This panel holds up the mouth of an autoclave's pressure vessel and its door: allow 800 N downward. Steam thrust stays in the vessel's yoke. Datum: bench under the middle of its front face; x right, y back, z up, mm. Holes are x/z.

- Cabinet skins: insides x ±343.8, z 558.8. Side screws M5: y 40, z 73 (into the base), 455, 511.
- Base upstand, spot-welded to this panel: y 2, z 60-82.
- Door plate, 396 diameter: -80/300.
- Lock tongue, 36 x 25: 160/300, swinging out to x 186.
- Yoke screws M10: -320/258.2, -320/300.2, -320/342.2, 140/274, 180/274, 140/326, 180/326.
- Tank plugs G1 1/2: -283/127, -283/473.
- Drain coupling G1/4: -224/95.
- Air filter boss, 22 diameter: 155/190.
- Fascia screws 4.2: 220/88, 300/88, 220/532, 300/532.
- Grommets for 25 holes: 270.5/156, 270.5/458.
- Mains switch in the right skin: 20 x 30, y 3, z 288, 22 deep.
- Harness ties: 240/495, 235/355, 240/215, 278/350.

Yearly: 300.

One hole takes up over a third of the panel, yet the vessel's front end hangs on it. I make it from 2 mm DC01, laser cut and bent, with brushed edges, and powder coat it once it is welded to the base. Seven M10 screws share the 800 N: 800 / (7 x 10 x 2) = 6 MPa of bearing pressure.

The mouth is 406 mm across, which leaves 5 mm round the door plate. Only 61 mm of sheet remains to its left and 56 mm above it, so those edges are folded back. Below it there are just 37 mm, left flat: the base's upstand, welded on behind, stiffens them. The side returns are 52 mm deep, to reach past the screws at y 40; the top one is 22 mm.

The lock window is 50 x 30 mm and sits 2 mm right of the tongue's centre. The tongue swings out to x 186 on its way in, and the window ends at 187.

A notch at the right edge clears the switch by 3 mm all round and runs 59 mm inward, leaving room for its leads. The upper side holes take clinch nuts; the lowest is a clearance hole, because its nut is in the base.

The part in build123d (millimetres):

```python
"""Front panel."""

from build123d import *

X, Y, Z = Vector(1, 0, 0), Vector(0, 1, 0), Vector(0, 0, 1)
CUT = Mode.SUBTRACT


def at(x, y, z, way=Z, across=None):
    """A place whose z axis points along way."""
    return Plane((x, y, z), x_dir=across or (Y if abs(way.X) == 1 else X), z_dir=way).location


HALF = 345
FLOOR = 60
TOP = 560
SKIN = 1.2
SHEET = 2
LIP = 22
MID = (FLOOR + TOP) / 2
INNER = HALF - SKIN
EDGE_BREAK = 0.3  # the panels' cut edges are brushed off by this much before coating; with 0 they are as cut
FASCIA_EDGE = 196
FASCIA_X = (FASCIA_EDGE + HALF) / 2
ROCKER = at(HALF, 3, 288, X)
POST_RISE = 222
AXIS_X = -80
AXIS_Z = 300
BORE_R = 179
VESSEL = at(AXIS_X, 0, AXIS_Z, Y)
MOUTH_R = 203
YOKE_T = 20
BREAK_T = 5
YOKE_BACK = SHEET + BREAK_T + YOKE_T
G112 = 47.8
SMALL_BOSS = 22
SPAN = 240
HINGE_Y = -39
BAR_T = 25
BAR_GAP = 25
BUSH_FLANGE = 2
HINGE_GAP = 79.4
HINGE = Pos(AXIS_X - SPAN, HINGE_Y, AXIS_Z)
HINGE_BLOCK = HINGE * Pos(0, 0, (HINGE_GAP - BAR_GAP) / 2 - BAR_T - BUSH_FLANGE)
BLOCK_Y = (-25, 30)
LOCK = Pos(AXIS_X + SPAN, YOKE_BACK - BLOCK_Y[0], AXIS_Z)
WALL_X = 140
CRADLE_Y = 540
TANK_YS = (6, 550)
TANK_FLANGE = 4
TANK_PORTS = {tank: {name: at(x, TANK_YS[1] + TANK_FLANGE, z, Y) for name, (x, z) in row.items()} for tank, row in (
    ("clean", {"outlet": (-308, 413), "empty": (-276, 440), "full": (-262, 486), "vent": (-222, 498)}),
    ("used", {"pump": (-240, 124), "blow-down": (-286, 171), "full": (-308, 156), "vent": (-308, 188)}))}
TANK_DRAIN = TANK_PORTS["used"]["drain"] = at(-224, SHEET, 95, -Y)
TANK_NECKS = {"clean": at(-283, SHEET, 473, -Y), "used": at(-283, SHEET, 127, -Y)}
AIR_FILTER = at(155, -3, 190, -Y)
GROMMETS = [at(FASCIA_X, 0, z, Y) for z in (458, 156)]
WALL_TIES = {  # y, z, the way of the bundle, and how far its middle stands off the sheet
    "mains": (508, 348, Y, 6.5), "heaters": (435, 345, Y, 7), "mid": (275, 340, Y, 3.5), "cross": (215, 345, Y, 4), "over": (418, 536, Y, 3),
    "loads": (186, 390, Z, 4.5), "down": (186, 262, Z, 4.5), "front": (235, 225, Y, 4), "rear": (385, 235, Y, 4), "edge": (508, 265, Y, 3),
    "pumps": (418, 175, Z, 2.5), "sensors": (245, 395, Z, 2.5), "lock": (112, 410, Z, 4)}
CRADLE_TIES = {"hose top": (-150, 536, X, 4.5), "hose mid": (40, 536, X, 4.5), "hose side": (118, 465, Z, 4.5),
               "hose low": (AXIS_X, 98, X, 4.5), "hose floor": (AXIS_X, 80, X, 4.5),
               "level side": (88, 445, Z, 2.5), "level top": (-120, 510, X, 2.5), "level left": (-295, 300, Z, 2)}
FRONT_TIES = {"display": (240, 495, Z, 3), "between": (235, 355, Z, 2.5), "printer": (240, 215, Z, 2.5), "rocker": (278, 350, Z, 4)}
TIES = ({name: at(WALL_X, y, z, X, way) for name, (y, z, way, _) in WALL_TIES.items()}
        | {name: at(x, CRADLE_Y + SHEET, z, Y, way) for name, (x, z, way, _) in CRADLE_TIES.items()}
        | {name: at(x, SHEET, z, Y, way) for name, (x, z, way, _) in FRONT_TIES.items()})
CLINCH_HOLE = 6.4
TOP_SCREWS, UPPER_SCREWS, LOWER_SCREWS = ([at(side * HALF, 40, z, X * side) for side in (1, -1)] for z in (511, 455, 73))
FASCIA_POSTS = [at(x, 0, MID + side * POST_RISE, -Y, Z * side) for x in (220, 300) for side in (-1, 1)]
HINGE_HOLES = [at(0, -HINGE_Y, z, Y) for z in (-42, 0, 42)]
BLOCK_HOLES = [at(x, BLOCK_Y[0], z, -Y) for x in (-20, 20) for z in (-26, 26)]
YOKE_BOLTS = [place * hole * Pos(0, 0, YOKE_BACK) for place, row in ((HINGE_BLOCK, HINGE_HOLES), (LOCK, BLOCK_HOLES)) for hole in row]


def pad(size, z0, z1, radius=0, place=Pos(), mode=Mode.ADD):
    """A centred rectangle, extruded from z0 to z1."""
    with BuildSketch(place * Pos(0, 0, z0)) as outline:
        RectangleRounded(*size, radius) if radius else Rectangle(*size)
    extrude(outline.sketch, z1 - z0, mode=mode)


def rod(d, z0, z1, places=(Pos(),), mode=Mode.ADD):
    with Locations(*(place * Pos(0, 0, (z0 + z1) / 2) for place in places)):
        Cylinder(d / 2, abs(z1 - z0), mode=mode)


def holes(places, d, depth=8):
    rod(d, -depth, 0, places, CUT)


def strip(place, path, t, width, radius=None):
    """Bent sheet that lies to the left of path, extruded from place."""
    steps = [(Vector(b) - Vector(a)).normalized() for a, b in zip(path, path[1:])]
    lefts = [a.cross(b).Z > 0 for a, b in zip(steps, steps[1:])]
    other = [Vector(p) + Z.cross(a + b) * t / (1 + a.dot(b)) for p, a, b in zip(path, steps[:1] + steps, steps + steps[-1:])]
    with BuildSketch(place) as section:
        Polygon(*path, *other[::-1], align=None)
        for near, far, left in zip(path[1:], other[1:], lefts):
            for corner, outside in ((near, left), (far, not left)):
                fillet(section.vertices().sort_by_distance(corner)[0], (radius or t) + t * outside)
    extrude(section.sketch, width, dir=Plane(place).z_dir)


def tie_slots(names):
    for name in names:
        for side in (-1, 1):
            pad((6, 3), -SHEET, 0, place=TIES[name] * Pos(0, side * 4), mode=CUT)


def break_edges(part, t, edge):
    """Chamfers both sides of a sheet's outline and windows, but not its screw holes."""
    if edge:
        cut = part.faces().filter_by(lambda face: face.area < t * face.outer_wire().length / 2)
        chamfer(cut.edges().filter_by(lambda e: abs(e.length - t) > 0.01 and not (e.is_closed and e.radius < BORE_R)), edge)


edge = EDGE_BREAK

with BuildPart() as part:
    strip(Pos(0, 0, FLOOR), [(-INNER, 52), (-INNER, 0), (INNER, 0), (INNER, 52)], SHEET, TOP - FLOOR - 8)
    strip(at(6 - INNER, 0, 0, X), [(LIP, TOP - SKIN), (0, TOP - SKIN), (0, MID)], SHEET, 2 * INNER - 12)
    rod(2 * MOUTH_R, 0, SHEET, [VESSEL], CUT)
    pad((50, 30), 0, 60, 4, LOCK * at(2, 0, 0, -Y), CUT)
    pad((26, 36), -60, 0, place=ROCKER, mode=CUT)
    break_edges(part, SHEET, edge)
    holes(YOKE_BOLTS, 11, YOKE_BACK)
    holes([AIR_FILTER], SMALL_BOSS + 0.2)
    rod(25, 0, SHEET, GROMMETS, CUT)
    rod(14, 0, SHEET, [TANK_DRAIN], CUT)
    rod(G112 + 1.2, 0, SHEET, TANK_NECKS.values(), CUT)
    holes(FASCIA_POSTS, 4.5)
    holes(LOWER_SCREWS, 6)
    holes(TOP_SCREWS + UPPER_SCREWS, CLINCH_HOLE)
    tie_slots(FRONT_TIES)

result = part.part
```
